The calf cuff's plastic shell is too soft to pass the drive's push from the brace's strut to the leg. Design the stiffener inside it.

Places: degrees forward from the outer side, and mm along the cuff from the upper hinge, negative downward.
- The shell is 2 mm thick. Its outside is a cone, radius 80 at zero, narrowing downward at 6 degrees. It reaches about 150 degrees each way.
- Outside it stands a nylon sleeve with M3 inserts at (2.5, -62), (1, -78), (21, -62), (20, -78), (-6, -162), (-7, -178), (15, -162) and (14, -178). The shell is gripped between.
- Inside lies 4 mm foam, cut away round the stiffener, which must not stand out of it. A 3 mm pad, held by 1 mm hook tape, covers the stiffener.

At 60 N m the leg pushes with 300 N, forward on the shin side or backward on the calf side, centred near -120. The cuff is fitted and removed from inside. Sweat gets in. 120 a year.

Force arrives at shin and calf but must leave at the outer side. The plate therefore has a middle for the sleeve's screws and four arms, two reaching about 78 degrees forward and two 76 to 86 degrees back. Between the arms the shell needs no metal, so there is none.

Bending grows from tip to root. The arms follow it, from 18 mm high at the tips to more than 40 at the middle. At 60 N m two arms share the 300 N, which acts through the middle of the leg, about 68 mm from their roots: 150 N x 68 mm = 10.2 N m each. A root 45 mm high and 3 mm thick has a section modulus of 67.5 mm³, so the stress is about 150 MPa. Two countersunk holes, one above the other, take 13 mm of each root's inner face and 7 mm of its outer face. That leaves about 52 mm³, and the stress there is about 200 MPa. 6061-T6 yields near 275 MPa, so it bears one such push. Many could start a crack at the holes, which is to be tested.

It is 6061-T6, 3 mm thick, cut flat and rolled to the cone. The foam round it stands 1 mm higher, which leaves room for the pad's hook tape. When the foam is squeezed, the pad keeps the leg off the metal. The eight holes for the sleeve's screws are countersunk from inside, so no head touches the leg. Two M3 threads in each arm take short screws from outside, which tie the shell to the arm. Without them the plastic could bend away from the metal.

Sweat would pit a bare plate round its stainless screws. This one is therefore anodised, 10 to 15 µm thick, after it is rolled and tapped. Under repeated load an anodised plate cracks sooner than a bare one, so the plates tested for cracks must be anodised.

The part in FreeCAD (millimetres):

```python
"""Shank plate. The shank band: it clamps the shell to the sleeve, and takes the drive's force from there round to shin and calf."""

import math
import FreeCAD as App
import Part
from FreeCAD import Vector

CLEAR = {2: 2.4, 2.5: 2.9, 3: 3.4, 4: 4.5, 5: 5.5, 6: 6.6}
SINK = 2.24  # ISO 10642 head over thread diameter
SHANK_CONE = (80, 6)
SHELL_T = 2
BACKING_T = 3
SLEEVE_SPOTS = [(2.5, -62), (1, -78), (-6, -162), (-7, -178), (21, -62), (20, -78), (15, -162), (14, -178)]  # screws into the sleeve, four at the root of each pair of arms
SHANK_BACKING = [(27, -54, 30), (78, -70, 8), (78, -88, 8), (16, -100, 14), (12, -140, 14), (78, -160, 8), (78, -178, 8), (20, -186, 30),
                 (-13, -186, 30), (-86, -166, 8), (-86, -148, 8), (-2, -140, 14), (2, -100, 14), (-76, -82, 8), (-76, -64, 8), (-3, -54, 30)]  # shank band: two arms to the shin and two to the calf
SHANK_BAND_SCREWS = [(54, -78), (70, -79), (53, -168), (70, -169), (-46, -74), (-61, -73), (-58, -159), (-76, -157)]
FLIP = App.Placement(Vector(0, 0, 0), App.Rotation(Vector(1, 0, 0), 180))


def polar(radius, angle):
    return (radius * math.cos(math.radians(angle)), radius * math.sin(math.radians(angle)))


def outline(points):
    """The edges of a closed outline through points; the third number rounds that corner."""
    arcs = []
    for i, (x, y, radius) in enumerate(points):
        corner = Vector(x, y, 0)
        back = (Vector(*points[i - 1][:2], 0) - corner).normalize()
        ahead = (Vector(*points[(i + 1) % len(points)][:2], 0) - corner).normalize()
        half = back.getAngle(ahead) / 2
        reach = radius / math.tan(half)
        middle = corner + (back + ahead).normalize() * (radius / math.sin(half) - radius)
        arcs.append((corner + back * reach, middle, corner + ahead * reach))
    edges = []
    for i, arc in enumerate(arcs):
        edges.append(Part.Arc(*arc).toShape())
        edges.append(Part.LineSegment(arc[2], arcs[(i + 1) % len(arcs)][0]).toShape())
    return edges


def holes(part, places, diameter, depth):
    drill = Part.makeCylinder(diameter / 2, depth, Vector(0, 0, -depth))
    return part.cut([drill.transformed(place.toMatrix()) for place in places])


def unrolled(cone, turn, run):
    """A place on the shell's outer face in the flat pattern, whose origin is the cone's tip."""
    sine = math.sin(math.radians(cone[1]))
    return polar(run + cone[0] / sine, 90 - turn * sine)


def rolled(cone, x, y):
    sine = math.sin(math.radians(cone[1]))
    return math.degrees(math.atan2(x, y)) / sine, math.hypot(x, y) - cone[0] / sine


def on_cone(cone, turn, run, lift=0):
    """A place on the cuff, lift above the shell: z outward, y up the leg."""
    around = App.Placement(Vector(0, 0, 0), App.Rotation(Vector(0, 0, 1), turn))
    tilt = App.Placement(Vector(cone[0], 0, 0), App.Rotation(Vector(0, 1, 0), cone[1]))
    return around * tilt * App.Placement(Vector(lift, 0, run), App.Rotation(Vector(1, 1, 1), 120))


def pattern(cone, corners):
    return outline([(*unrolled(cone, turn, run), radius) for turn, run, radius in corners])


def cone_band(cone, low, thickness, runs, turn=0):
    """The section of a layer of the cuff, at that angle."""
    corners = [on_cone(cone, turn, run, lift).Base for run, lift in ((runs[0], low), (runs[1], low), (runs[1], low + thickness), (runs[0], low + thickness))]
    return Part.Face(Part.makePolygon(corners + corners[:1]))


def wrap(cone, low, thickness, corners, inside):
    """A layer of the cuff: a revolved band, trimmed square to its faces along the flat pattern. Inside is a place that stays."""
    turns, runs, _ = zip(*corners)
    section = cone_band(cone, low, thickness, (min(runs) - 5, max(runs) + 5), min(turns) - 3)
    band = section.revolve(Vector(0, 0, 0), Vector(0, 0, 1), max(turns) - min(turns) + 6)
    faces = []
    for edge in pattern(cone, corners):
        count = 5 + int(edge.Length / 8)
        steps = [k / count for k in range(count + 1)]
        first, last = edge.ParameterRange
        points = [edge.valueAt(first + step * (last - first)) for step in steps]
        places = [rolled(cone, p.x, p.y) for p in points]
        rails = []
        for lift in (low - 1, low + thickness + 1):
            curve = Part.BSplineCurve()
            curve.interpolate(Points=[on_cone(cone, *p, lift).Base for p in places], Parameters=steps)
            rails.append(curve.toShape())
        faces.append(Part.makeRuledSurface(*rails))
    knife = Part.makeCompound(faces)
    knife.sewShape()
    seed = on_cone(cone, *inside, low + thickness / 2).Base
    pieces = band.generalFuse([knife])[0].Solids
    return next(s for s in pieces if s.isInside(seed, 1e-6, False))


def cuff_layer(cone, low, thickness, corners, spots, hole):
    layer = wrap(cone, low, thickness, corners, spots[0])
    return holes(layer, [on_cone(cone, turn, run, low + thickness + 1) for turn, run in spots], hole, thickness + 2)


BACKING_LOW = -SHELL_T - BACKING_T
SLEEVE_SEATS = [on_cone(SHANK_CONE, *spot, BACKING_LOW) * FLIP for spot in SLEEVE_SPOTS]


def sink_cutter(thread, depth):
    """A clearance hole with its countersink, which runs out 1 above a curved face."""
    head, hole = SINK * thread / 2, CLEAR[thread] / 2
    points = [Vector(hole, 0, hole - head), Vector(hole, 0, -depth), Vector(0, 0, -depth), Vector(0, 0, 1), Vector(head + 1, 0, 1)]
    flank = Part.BSplineCurve()
    flank.interpolate([points[-1], points[0]])
    profile = Part.Wire(Part.makePolygon(points).Edges + [flank.toShape()])
    return Part.Face(profile).revolve(Vector(0, 0, 0), Vector(0, 0, 1), 360)


def cuff_sinks(part, seats, thread, depth):
    cutter = sink_cutter(thread, depth)
    return part.cut([cutter.transformed(seat.toMatrix()) for seat in seats])


# 6061-T6, anodised after it is rolled and tapped
plate = cuff_layer(SHANK_CONE, BACKING_LOW, BACKING_T, SHANK_BACKING, SHANK_BAND_SCREWS, 3)
plate = cuff_sinks(plate, SLEEVE_SEATS, 3, BACKING_T + 1)

result = plate
Part.show(result)
```
